The low front compartment of a site robot needs a front wall 740 mm wide and 520 high, its outer edges rounded to 20 mm. All positions are from the middle of the lower edge. The side and top sheet begins 26 mm behind the face. A laser scanner, its axis 43.5 mm behind the face, looks out at height 216 and needs at least 150 degrees of view. Two raised trim panels bring M5 studs at 273 mm to each side, at heights 42, 170, 237 and 480, with nuts inside. Upright light bars, with a lit field of 164 x 10 mm, sit behind the wall at 301 mm to each side, centred at height 123. A light hatch hangs from one side edge. Quantity: 100 yearly.

The scanner decides the main cut. A slot 14 mm high and 576 wide lets it see 288 mm to each side from 43.5 mm behind the face, or 81 degrees either way. That is more than the 150 degrees asked, and the spare allows for trim standing proud of the wall.

Laser-cut 1.5 mm DC01 suits 100 a year and needs no tool of its own. Sides and top are bent back 26 mm round a 20 mm outside radius to meet the next sheet and to stiffen a wall that the long slot weakens. The lips end 20 mm before the upper corners, which are closed by separate pressed pieces.

Eight 5.5 mm holes take the trim's studs. Each light bar gets an upright slot of 168 x 12 mm, just larger than its lit field. The scanner's slot ends 7 mm before the line of these slots, so the openings never run into each other.

The model, in build123d:

```python
"""Hood front. The middle of its lower edge lies at x = -467, y = 0, z = 330; its face looks toward -x, and z is up."""

from build123d import *

FRONT_X = -467
HALF = 370
DECK_Z = 330
HOOD_Z = 850
EDGE_R = 20
SKIN = 1.5
HOOD_LIP = 26
UPPER_PANEL, UPPER_PANEL_Z = (684, 273, 13, 54), 688.5  # across the bevels, along them, rise, bevel
LOWER_PANEL, LOWER_PANEL_Z = (208, 576, 28, 25), 436
LAMP_Y0 = 289
LAMP_Z0 = 332
LAMP_Z1 = 550
SCAN_Z = 546
SLIT_H = 14
CLEAR = {3: 3.4, 4: 4.5, 5: 5.5, 6: 6.6, 8: 9, 10: 11, 12: 13.5}  # ISO 273 medium
CUT = Mode.SUBTRACT
ACROSS, SIDEWAYS, FLAT = Plane.YZ, Plane.XZ, Plane.XY


def grid_of(width, height, x=0, y=0):
    return [(x + u * width / 2, y + v * height / 2) for u in (-1, 1) for v in (-1, 1)]


def shifted(points, du=0, dv=0):
    return [(u + du, v + dv) for u, v in points]


def boss(d, low, high, points=((0, 0),), plane=FLAT, mode=Mode.ADD):
    with Locations(*[plane.location * Pos(u, v, (low + high) / 2) for u, v in points]):
        Cylinder(d / 2, abs(high - low), mode=mode)


def bore(d, low, high, points=((0, 0),), plane=FLAT):
    boss(d, low, high, points, plane, CUT)


def outline(points, radius=0):
    with BuildSketch() as sketch:
        Polygon(*points, align=None)
        if radius:
            fillet(sketch.vertices(), radius)
    return sketch.sketch


def panel(u0, u1, v0, v1, radius=0):
    return outline([(u0, v0), (u1, v0), (u1, v1), (u0, v1)], radius)


def slots(length, width, points, angle=0):
    with BuildSketch() as sketch:
        with Locations(*points):
            SlotOverall(length, width, rotation=angle)
    return sketch.sketch


def pad(sketch, low, high, plane=FLAT, mode=Mode.ADD):
    extrude(plane.offset(min(low, high)) * sketch, abs(high - low), dir=plane.z_dir, mode=mode)


def folded(points, t, r):
    """The section of a bent sheet: one face follows the points, the metal lies to their left, r is the inside radius."""
    line = [Vector(p) for p in points]
    lefts = [Vector(-(b - a).Y, (b - a).X).normalized() for a, b in zip(line, line[1:])]
    mitres = [lefts[0], *((a + b) / (1 + a.dot(b)) for a, b in zip(lefts, lefts[1:])), lefts[-1]]
    other = [p + m * t for p, m in zip(line, mitres)]
    with BuildSketch() as sketch:
        Polygon(*line, *reversed(other), align=None)
        for k in range(1, len(line) - 1):
            outer, inner = (line[k], other[k]) if lefts[k - 1].cross(lefts[k]).Z > 0 else (other[k], line[k])
            fillet(sketch.vertices().sort_by_distance(outer)[0], r + t)
            fillet(sketch.vertices().sort_by_distance(inner)[0], r)
    return sketch.sketch


def end_wall(x, way, lip, top):
    """An end wall at x with round edges at its sides and top, which reach lip along way."""
    r = EDGE_R - SKIN
    pad(folded([(x + way * lip, way * HALF), (x, way * HALF), (x, -way * HALF), (x + way * lip, -way * HALF)], SKIN, r), DECK_Z, top - EDGE_R)
    pad(folded([(x + way * lip, top), (x, top), (x, DECK_Z)][::way], SKIN, r), EDGE_R - HALF, HALF - EDGE_R, SIDEWAYS)


def panel_studs(sizes):
    across, along, _, bevel = sizes
    return grid_of(across - 2 * bevel - 30, along - 30)


x0, x1 = FRONT_X, FRONT_X + SKIN
with BuildPart() as part:
    end_wall(FRONT_X, 1, HOOD_LIP, HOOD_Z)
    bore(CLEAR[5], x0, x1, shifted(panel_studs(UPPER_PANEL), 0, UPPER_PANEL_Z) + [(v, LOWER_PANEL_Z + u) for u, v in panel_studs(LOWER_PANEL)], ACROSS)
    pad(panel(1 - LAMP_Y0, LAMP_Y0 - 1, SCAN_Z - SLIT_H / 2, SCAN_Z + SLIT_H / 2, 3), x0, x1, ACROSS, CUT)  # the scanner's slit
    pad(slots(LAMP_Z1 - LAMP_Z0 - 50, 12, [(k * (LAMP_Y0 + 12), (LAMP_Z0 + LAMP_Z1) / 2 + 12) for k in (-1, 1)], 90), x0, x1, ACROSS, CUT)

result = part.part
```
